- One of two upright supports, 60 mm apart, that carry a service robot's head and shoulder beam from behind. This one also holds the head's nodding drive.
- Datum: y to the rear from the robot's axis, z from the floor.
- Foot: on the waist plate at z 644, M6 screws from below at y 68 and 136.
- Top: shoulder beam on z 962, M5 screws from above at y 54 and 70.
- Rear edge: neck cover's M4 screw at y 186, z 822.
- Nodding drive on the outer face: M3 screws at (18.2, 935.3), (35.9, 954.3) and (-18.7, 987.5); its motor, 24 across, passes through at (18.7, 952.6). Peak 12 N m.
- Room: between y 112 and 159 from z 672 to 745. Through the head's slot, 213 from (0, 970), it has 54 mm, centred 42.5 degrees below horizontal.
- Load: 45 N at the top, any direction.
- 800 a year.

All interfaces lie in one plane or on its edges, so this is a flat plate: laser-cut, then drilled and tapped. A casting would need a tool and the same drilling.

The edges set the thickness. M6 threads enter the foot along the plate's middle, and 10 mm leaves 2 mm beside them. It also keeps the head steady. With both ends held square, 45 N sideways moves the top by 45 x 318³ / (12 x 70,000 x 3,500) = 0.5 mm; a 4 mm plate would give nearly 8.

The outline follows the room. From the foot it steps back to a neck 42 mm wide, then leans forward into the head, about 49 mm wide where it passes the slot. A point on the rear edge reaches out to the cover's screw.

The drive's screws get 3.4 mm holes, and the motor one of 24.6. The corners are rounded by 3 mm.

CAD program (CadQuery, mm):

```python
"""Right spine plate."""

import math
import cadquery as cq

CLEAR = {2: 2.4, 2.5: 2.9, 2.9: 3.2, 3: 3.4, 3.5: 3.9, 4: 4.5, 5: 5.5, 6: 6.6}  # ISO 273 medium
PITCH = {2: 0.4, 2.5: 0.45, 3: 0.5, 4: 0.7, 5: 0.8, 6: 1}
PROFILE_W = 26
PLATE_T = 4
WAIST_Z = 640
NECK_WELL = (35, 186, 822)
SPINE_T = 10
SPINE_FEET = (68, 136)
SPINE_LEAN = 47
HEAD_Z = 970
BEAM_Y = 62
BEAM_Z = 5
PINION_TEETH = 17
GEAR_TEETH = 68

# the large servo
MODULE = 0.6
CAN_D = 24
SCREW = 3
COLUMNS = [(37, 13), (37, -13), (-25.6, 0)]
MOTOR_FLOAT = 0.3
CENTRES = MODULE * (PINION_TEETH + GEAR_TEETH) / 2
TAIL = CAN_D + 2 * MOTOR_FLOAT  # the hole in a bracket, for the motor's end

BEAM_SEAT, BEAM_SCREWS = BEAM_Z - PROFILE_W / 2, (BEAM_Y - 8, BEAM_Y + 8)


def polar(r, degrees):
    return r * math.cos(math.radians(degrees)), r * math.sin(math.radians(degrees))


def tap(body, d, points, place, deep):
    """Blind threads that go down from the place's plane, drilled three pitches further."""
    return (
        body.copyWorkplane(place)
        .pushPoints(points).hole(d, deep)
        .pushPoints(points).hole(d - PITCH[d], deep + 3 * PITCH[d])
    )


def spine_plate():
    """Drawn lying flat: x here is the brief's y, y here is its z, and z runs through the thickness from the outer face."""
    foot, seat, (_, pad, screw) = WAIST_Z + PLATE_T, HEAD_Z + BEAM_SEAT, NECK_WELL
    outline = [
        (55, foot), (149, foot), (157, 690), (157, 745), (pad, screw - 10), (pad, screw + 10),
        (82, 936), (82, seat), (32, seat), (32, HEAD_Z + 22), (10, HEAD_Z + 33),
        (-24, HEAD_Z + 33), (-33, HEAD_Z + 15), (-33, HEAD_Z - 16), (147, 803), (136, 781),
        (115, 760), (115, 672), (55, 660),
    ]
    plate = cq.Workplane("XY").polyline(outline).close().extrude(SPINE_T).edges("|Z").fillet(3)

    sole = cq.Workplane("XZ", origin=(0, foot, SPINE_T / 2))
    plate = tap(plate, 6, [(y, 0) for y in SPINE_FEET[:1]], sole, 10)
    plate = tap(plate, 6, [(y, 0) for y in SPINE_FEET[1:]], sole, 14)
    plate = tap(plate, 5, [(0, y) for y in BEAM_SCREWS], cq.Workplane("ZX", origin=(0, seat, SPINE_T / 2)), 11)
    plate = tap(plate, 4, [(0, 0)], cq.Workplane("YZ", origin=(pad, screw, SPINE_T / 2)), 9)
    return plate


# The head servo's back, on the plate's outer face
nod_servo = cq.Workplane(
    cq.Plane(origin=(0, HEAD_Z, 0), xDir=(*polar(1, SPINE_LEAN - 90), 0), normal=(0, 0, -1))
)

plate = (
    spine_plate()
    .copyWorkplane(nod_servo)
    .pushPoints(COLUMNS).hole(CLEAR[SCREW])
    .pushPoints([(CENTRES, 0)]).hole(TAIL)
)

result = plate
```
